- Fixes a small upright motor to a plastic gear case, so that its worm stays in mesh. Motor and plate slide into the case sideways as one unit.
- Datum: centre of the motor's top face; z up.
- Motor: pilot 10 diameter, 2 high; two M2.5 threads 3.4 deep, 8 either side; countersunk screws 6 long, set with locking compound.
- Worm of 7.5 and bearing of 8 diameter are already on the shaft; the plate goes on over them.
- Case: a throat 22 wide, and above it grooves from z 1.82 to 3.78, reaching 16.7 to the left and 12.7 to the right. Front to back, the grooves run from -12.9 to +4.5; the throat is open at the rear. These widths and heights are at the front: draft narrows the grooves to z 2.0 to 3.6, 16.5 to the left and 12.5 to the right at their rear ends, and the throat to 21.5, which takes up the plate's play.
- A lid closes the front.
- The motor gets hot; the screws must not loosen.
- 50,000 a year.

Plastic would creep under the screw heads of a hot motor, and the worm would drift out of mesh. Zinc does much better, though it too creeps a little when hot, so locking compound keeps the screws from turning out. Die casting gives the two thicknesses, the pilot and both countersinks in one shot.

The middle is a block 21.4 mm wide and 3.6 mm thick that fits the throat. From its upper part, wings 1.6 mm thick reach into the grooves, 16.5 mm to the left and 12.5 mm to the right. The total thickness suits the screws: with their heads sunk 0.3 mm they enter the motor by 2.7 mm. Under 2.9 mm of plate they would bottom in the 3.4 mm threads.

A 10.1 mm bore centres the motor's pilot. Above it the hole narrows to 8.6 mm, just enough to pass the bearing, which leaves metal beside the countersinks.

CAD program (OpenSCAD, mm):

```openscad
// Motor plate. It carries the motor and slides into the gear case; its origin is the middle of the motor's face.

$fn = 96;
eps = 0.01;

MOTOR_Y = 23.2;
BEARING = 8;
CASE_RIM = 10.3;
CASE_FLOOR = 27.7;
MOTOR_PILOT = 10;
PILOT_HEIGHT = 2;
MOTOR_HOLE_XS = [-8, 8];
MOTOR_SCREW_SINK = 0.3;
SPIGOT_HALF = 10.7;
SPIGOT_HEIGHT = 2;
WING_LEFT = -16.5;
WING_RIGHT = 12.5;
WING_THICKNESS = 1.6;
PLATE_REAR = 7;

// A rectangle between its edges, with rounded corners.
module span(x0, x1, z0, z1, radius) {
    offset(r = radius) offset(delta = -radius)
        translate([x0, z0]) square([x1 - x0, z1 - z0]);
}

// A through hole with a 90 degree countersink, down from the origin.
module countersink_hole(radius, sink_radius, depth) {
    translate([0, 0, -depth - eps]) cylinder(r = radius, h = depth + 2 * eps);
    translate([0, 0, -sink_radius])
        cylinder(r1 = 0, r2 = sink_radius + eps, h = sink_radius + eps);
}

front = CASE_RIM + 0.05 - MOTOR_Y;
top = SPIGOT_HEIGHT + WING_THICKNESS;

difference() {
    union() {
        linear_extrude(top)
            span(-SPIGOT_HALF, SPIGOT_HALF, front, PLATE_REAR, 1);
        translate([0, 0, SPIGOT_HEIGHT]) linear_extrude(WING_THICKNESS)
            span(WING_LEFT, WING_RIGHT, front, CASE_FLOOR - 0.05 - MOTOR_Y, 0.8);
    }
    // pilot of the motor, and a neck that the worm and its bearing pass
    rotate_extrude()
        polygon([
            [0, -eps],
            [MOTOR_PILOT / 2 + 0.35 + eps, -eps],
            [MOTOR_PILOT / 2 + 0.05, 0.3],
            [MOTOR_PILOT / 2 + 0.05, PILOT_HEIGHT + 0.2],
            [BEARING / 2 + 0.3, PILOT_HEIGHT + 0.2],
            [BEARING / 2 + 0.3, top + eps],
            [0, top + eps]
        ]);
    for (x = MOTOR_HOLE_XS)
        translate([x, 0, top])
            countersink_hole(1.4, 2.8 + MOTOR_SCREW_SINK, top);
}
```
